- Four of these let a work fixture stand on a bench when it is off its machine, with at least 25 mm under it for fingers.
- Fixture: flat underside, M5 thread 14 deep at each foot, (±91, ±147.5) from the middle of its table.
- On the machine the fixture lies on a table 156 wide and 220 long about the same middle. The feet hang beside it and must not touch.
- Free height under the fixture there: 50 mm.
- Load: about 7 kg on four feet, often set down hard.
- Benches mustn't be scratched.
- 2,400 a year.

Each foot carries only 7 × 9.81 / 4 = 17 N, so the material is chosen for the bench: phenolic laminate has no metal edge to scratch with. I saw blocks from a strip, face them to height and counterbore them.

The height is 30 mm, enough for fingers and well inside the 50 mm free on the machine. The plan is 22 × 40. Centred at 147.5 mm, the 40 mm length starts 17.5 mm past the table's end.

One M5 × 35 screw holds it from below. Its head is sunk in a counterbore 5.5 deep, so the bench meets laminate and not steel. That leaves 24.5 mm under the head and 10.5 mm of thread in the fixture.

The part in CadQuery (millimetres):

```python
"""Fixture foot."""

import cadquery as cq

CLEARANCE = {3: 3.4, 4: 4.5, 5: 5.5, 6: 6.6, 8: 9}
COUNTERBORE = {3: (6, 3.5), 4: (8, 4.5), 5: (9.5, 5.5)}
STAND_W = 22
STAND_L = 40
STAND_H = 30


def make_fixture_foot():
    return (
        cq.Workplane("XY", origin=(0, 0, -STAND_H))
        .box(STAND_W, STAND_L, STAND_H, centered=(True, True, False))
        .faces("<Z")
        .workplane(centerOption="CenterOfBoundBox")
        .cboreHole(CLEARANCE[5], *COUNTERBORE[5])
    )


result = make_fixture_foot()
```
